The index finger of a prosthetic hand needs a bearing on its outer side, fixed to the palm. The same part anchors the link that bends the finger's middle joint.

Datum: knuckle axis along Y, mid finger y = 0; x toward the fingertip, z to the back of the hand.

- The 3 mm knuckle pin must be held tight outside the finger, whose ears end at y = 7. Another part holds its inner end.
- The link is 3.6 mm wide, centred on y = 0. Its 2 mm pin lies at x = -4.8, z = -4.0, and carries up to about 48 N when the motor stalls with the finger shut.
- The finger's ears are cut away round the link pin, down to a hub of radius 3.8 about the knuckle. This leaves a step behind the hub; with the finger straight it slopes down toward the fingertip at 9°, through x = -5, z = -0.8.
- Gears fill the space up to y = 1.5. A screw head, 5.6 mm across, stands out to y = 3.9 at x = -25.5, z = 0.
- The palm's floor is at z = -10.5 and ends at x = -10, behind the knuckle. It is free back to x = -30 and 2 mm thick, but thicker from x = -21 to -16; screws can come from below.
- The hand's cover allows y up to 10.
- A finger pushed backward should stop just past straight.
- 40 a year.

Gears on the inner side leave only a strip beyond y = 2, so everything hangs from the outside.

A 2.5 mm cheek, from y = 7.3 to 9.8, holds the knuckle pin in a bore reamed to 2.97 mm. The link pin can't be held on both sides, so a lug holds it in a bore from y = 2.1 to 9.8, and the link hangs on its free end. Its load peaks with the finger shut, where the motor's 435 N mm at the knuckle meets link arms of 3.4 mm about the middle joint and 5.7 mm about the knuckle: 435 / 9.1 = 48 N. Acting 2.4 mm out from the end of the bore's lead-in, that puts 115 N mm on the steel pin, or 147 MPa, which a hardened pin bears easily. The lug runs down into the foot, which stiffens it.

The foot is narrow, from y = 2 to 7.2, and reaches back to x = -28.3, so its two screws stand 12.4 mm apart along the finger. Its top at z = -4 passes under the gear's screw head. A ledge on the cheek stops the finger 3° past straight. The part is sintered in PA12, which allows cheek, lug and foot in one piece.

The part in CadQuery (millimetres):

```python
"""Index base."""

import math
import cadquery as cq

GAP = 0.3
PIN, SHAFT = 2, 3  # link, middle joint and lock pins; knuckle pins, cross shaft and crank pin
TIGHT = -0.03  # reamed bores, on the pin's diameter
PILOT = 1.6
LEAD_IN, SPRING_BACK = 0.3, 0.01  # nylon closes a little behind the reamer
FLAT, FORK, BASE_W = 7, 4.4, 9.8  # half widths
HUB_R = 3.8
EYE_R = 2.3
LINK_T = 3.6
ANCHOR = (6.3, -140)  # link pin about the knuckle
ANCHOR_RELIEF = (4.1, -5.2, 3)  # the end of the anchors' way under the first segment's ears
OVERSTRETCH, LEDGE_X = 3, -4  # a finger that is pushed back meets a ledge of its base so far past straight; that ledge's front
BASE_BACK = -10.7
FOOT_TOP = -4
FOOT = (-28.3, 2, 7.2)  # rear end and sides
FOOT_SCREWS = [(-13.3, 4.6), (-25.7, 4.6)]
FLOOR_Z = (-12.5, -10.5)


def polar(r, angle, about=(0, 0)):
    return about[0] + r * math.cos(math.radians(angle)), about[1] + r * math.sin(math.radians(angle))


def heading(a, b):
    return math.degrees(math.atan2(b[1] - a[1], b[0] - a[0]))


def outline(plane, *corners):
    """A closed wire that runs anticlockwise through points (x, y) and round circles (x, y, r)."""
    discs = [(c[:2], c[2] if len(c) > 2 else 0) for c in corners]
    pairs = list(zip(discs, discs[1:] + discs[:1]))
    normals = [heading(a, b) - math.degrees(math.acos((r - s) / math.dist(a, b))) for (a, r), (b, s) in pairs]
    wire = plane
    for k, (a, r) in enumerate(discs):
        before, after = normals[k - 1], normals[k]
        start = polar(r, before, a)
        wire = wire.lineTo(*start) if k else wire.moveTo(*start)
        if r:
            wire = wire.threePointArc(polar(r, before + (after - before) % 360 / 2, a), polar(r, after, a))
    return wire.close()


def across(y0, y1, *corners):
    """Extrudes an outline of (x, z)."""
    return outline(cq.Workplane("XZ", origin=(0, y0, 0)), *corners).extrude(y0 - y1)


def bore(x, z, d, y0, y1):
    """A bore along Y with a lead-in at each mouth."""
    r, length = (d - SPRING_BACK) / 2, y1 - y0
    return (
        cq.Workplane("XY", origin=(x, y0, z))
        .polyline([
            (0, 0), (r + LEAD_IN, 0), (r, LEAD_IN),
            (r, length - LEAD_IN), (r + LEAD_IN, length), (0, length),
        ])
        .close()
        .revolve(360, (0, 0), (0, 1))
    )


def opening_stop():
    """A ledge on the base's cheek. The step behind the finger's ear lands on it, long before the linkage could fold over its dead centre."""
    # The link's anchor swings in the relief; it ends below the line in which the ears are pulled
    relief = across(FORK, BASE_W, (-10, 0), (-10, -10), (13, -10), ANCHOR_RELIEF)
    bracket = across(FORK, BASE_W, (BASE_BACK, 0), (BASE_BACK, FLOOR_Z[1]), (LEDGE_X, FOOT_TOP), (LEDGE_X, 0))
    hub = cq.Workplane("XZ").circle(HUB_R + GAP).extrude(-BASE_W - 1)
    return relief.rotate((0, 0, 0), (0, -1, 0), OVERSTRETCH).intersect(bracket).cut(hub)


anchor = polar(*ANCHOR)
rear, y0, y1 = FOOT

cheek = across(
    FLAT + GAP, BASE_W,
    (BASE_BACK, 2), (BASE_BACK, FLOOR_Z[1]), (0, FLOOR_Z[1] + 3.6, 3.6), (0, 0, 4.1),
)
foot = outline(
    cq.Workplane("XY", origin=(0, 0, FLOOR_Z[1])),
    (rear + 1, y0 + 1, 1), (BASE_BACK + 1, y0), (BASE_BACK + 1, y1), (rear + 1, y1 - 1, 1),
).extrude(FOOT_TOP - FLOOR_Z[1])

# The gear passes on the inner side, so the link hangs beside a lug that runs back into the foot
back = cq.Workplane("XY", origin=(BASE_BACK, y0, FLOOR_Z[1])).box(2, BASE_W - y0, -1 - FLOOR_Z[1], centered=False)
lug = across(
    LINK_T / 2 + GAP, BASE_W,
    (BASE_BACK, -1), (BASE_BACK, FLOOR_Z[1]), (BASE_BACK + 2, FLOOR_Z[1]), (*anchor, EYE_R),
)

pilot_holes = (
    cq.Workplane("XY", origin=(0, 0, FLOOR_Z[0]))
    .pushPoints(FOOT_SCREWS)
    .circle(PILOT / 2)
    .extrude(9 + 0.7)
)

result = (
    cheek.union(foot)
    .union(back)
    .union(lug)
    .union(opening_stop())
    .cut(bore(0, 0, SHAFT + TIGHT, FLAT + GAP, BASE_W))
    .cut(bore(*anchor, PIN + TIGHT, LINK_T / 2 + GAP, BASE_W))
    .cut(pilot_holes)
)
```
